We need 60,000 wheels a year for a wooden toy bulldozer, three a side in a row that should look like a crawler track. Each sits on the end of a 5.9 mm maple axle, whose grain runs along it. The axle turns in the chassis, so the wheel has to turn with it.

Measured from the chassis side, the axle sticks out 13.8 mm when centred, and its end should finish flush. Keep 0.5 to 1 mm free at the chassis, which swells in damp rooms. The axis is 12 mm above the floor and the next axles are 25.5 mm away. Toddlers will pull and twist: 90 N along the axle and 0.34 N m about it. A loose wheel would be a choking hazard. The chassis is pale; the wheels should contrast with it, without paint.

The axle height fixes the diameter at 24 mm, which leaves 1.5 mm between neighbours, close enough to suggest a track. A width of 13 mm fills the axle's end and leaves 0.8 mm at the chassis.

The wheel is glued on, so the hole matters most. It is 6 mm, 0.1 mm over the axle for the glue line, and runs right through. The glue area is π × 5.9 × 13 = 241 mm²: 0.37 MPa under the pull and 0.48 MPa under the twist.

Mahogany gives the dark colour. Each wheel is a slice of round rod with its grain along the axle, so the glue joins long grain to long grain. Turning, drilling and parting in one chucking keeps hole and tread concentric. The faces are plain and the rims eased by 0.5 mm.

The part in CadQuery (millimetres):

```python
"""Wheel. Origin: the centre; axis z."""

import cadquery as cq

EASED_R = 0.5  # wheel rims
DOWEL_HOLE = 6  # glued seat for 6 mm dowel rod
WHEEL_D, WHEEL_W = 24, 13  # three a side

result = (
    cq.Workplane("XY")
    .cylinder(WHEEL_W, WHEEL_D / 2)
    .edges("%CIRCLE")
    .fillet(EASED_R)
    .faces(">Z")
    .workplane(origin=(0, 0, 0))
    .hole(DOWEL_HOLE)
)
```
